An electrical cabinet of up to 40 kg stands across the end of a generator skid on a shelf with a leg at each side. From the rail's top and the leg's middle, two 11 mm holes for M10 bolts with lock nuts lie at ±42 mm, 346 mm from the skid's centre line; the shelf's end is 375 mm from that line, its top at 421 mm, and its sides slope from ±78 mm there to ±100 mm at 387 mm. The rail's outer edge is at 400 mm. A 2 g jolt along the skid puts up to 450 N on one leg, 720 mm above the rail; 800 legs are made a year.

The jolt tries to tip the leg along the skid: 450 x 0.72 = 324 N m at the foot. So I make the leg wide in that direction, a channel 200 mm across with 56 mm flanges, laser-cut and folded from 3.04 mm S235.

Its web stands just outside the shelf's end and rises to the shelf's top, cut to the same slopes, which gives a seam to weld along top and sides. At the bottom a tongue of the web folds inward as a sole with two 11 mm holes. The outer face is at 378 mm, inside the rail's edge.

A window 92 x 282 mm takes out 0.6 kg. Across it the section modulus is still about 48,000 mm³, so the tipping moment gives under 7 MPa; the two posts beside it bend locally by some 13 MPa more. The sole works harder and needs a jolt test. It is powder coated once welded to the shelf.

CAD program (FreeCAD, mm):

```python
"""Stand leg. x runs along the skid from the leg's middle, y outward from the skid's centre line, z up from the floor; the rail's top is at z = 282."""

import FreeCAD as App
import Part
from FreeCAD import Vector

SIDES = (-1, 1)  # both ways along x from the leg's middle
STAND_T = 3.04
RAIL_Z = 282
STAND_W = 200
STAND_Y = 378
STAND_TOP = 703
STAND_FLANGE = 56
STAND_CHAMFER = (22, 34)
STAND_WINDOW, STAND_BOLTS = (92, (340, 622), 20), [(s * 42, 346) for s in SIDES]


def both(half):
    return -half, half


def block(xs, ys, zs):
    """A box from its spans along x, y and z."""
    (x0, x1), (y0, y1), (z0, z1) = sorted(xs), sorted(ys), sorted(zs)
    return Part.makeBox(x1 - x0, y1 - y0, z1 - z0, Vector(x0, y0, z0))


def rounded(shape, r, picked):
    """Fillets the edges whose centres are picked."""
    return shape.makeFillet(r, [e for e in shape.Edges if picked(e.CenterOfMass)])


def bend_radius(t):
    return 2 if t < 2 else 4 if t < 4 else 6 if t < 6 else 10


CLEARANCE = {2.9: 3.4, 4: 4.5, 4.2: 5, 5: 5.5, 6: 6.6, 8: 9, 10: 11, 12: 13.5}

half, (dx, dz), inner = STAND_W / 2, STAND_CHAMFER, STAND_Y - STAND_FLANGE
shoulder = STAND_TOP - dz
width, zs, r = STAND_WINDOW
bend = bend_radius(STAND_T)
back = STAND_Y - STAND_T  # front face of the web

# Upright channel, open towards -y
low, high = RAIL_Z + 9, shoulder - 2
channel = rounded(
    block(both(half), (inner, STAND_Y), (low, high)),
    bend + STAND_T,
    lambda c: abs(c.x) > half - 0.1 and c.y > STAND_Y - 0.1,
)
hollow = rounded(
    block(both(half - STAND_T), (inner - 10, back), (low - 10, high + 10)),
    bend,
    lambda c: abs(c.x) > half - STAND_T - 0.1 and c.y > back - 0.1,
)
channel = channel.cut(hollow)

# Foot, a tongue of the web folded inward
foot = rounded(
    block(both(half - 10), (inner, STAND_Y), (RAIL_Z, RAIL_Z + 30)),
    bend + STAND_T,
    lambda c: c.y > STAND_Y - 0.1 and c.z < RAIL_Z + 0.1,
)
hollow = rounded(
    block(both(half), (inner - 10, back), (RAIL_Z + STAND_T, RAIL_Z + 40)),
    bend,
    lambda c: c.y > back - 0.1 and c.z < RAIL_Z + STAND_T + 0.1,
)
foot = foot.cut(hollow)

# Flange ends beside the foot
ends = [
    block((s * half, s * (half - STAND_T)), (inner, STAND_Y - 10), (RAIL_Z, RAIL_Z + 10))
    for s in SIDES
]

# Top of the web, with chamfered corners
side = [(half - 8, shoulder - 4), (half - 8, shoulder + 1), (half - 0.5, shoulder + 1), (half - dx, STAND_TOP)]
points = [Vector(x, back, z) for x, z in side + [(-x, z) for x, z in reversed(side)]]
top = Part.Face(Part.makePolygon(points + points[:1])).extrude(Vector(0, STAND_T, 0))
top = rounded(top, 6, lambda c: abs(c.x) > 1 and c.z > STAND_TOP - 0.1)

leg = channel.multiFuse([foot, *ends, top]).removeSplitter()

# Window and bolt holes
window = rounded(
    block(both(width / 2), (inner, STAND_Y + 10), zs),
    r,
    lambda c: abs(c.x) > width / 2 - 0.1 and abs(c.z - sum(zs) / 2) > 1,
)
holes = [
    Part.makeCylinder(CLEARANCE[10] / 2, STAND_T + 2, Vector(x, y, RAIL_Z - 1))
    for x, y in STAND_BOLTS
]

result = leg.cut([window, *holes]).removeSplitter()
Part.show(result)
```
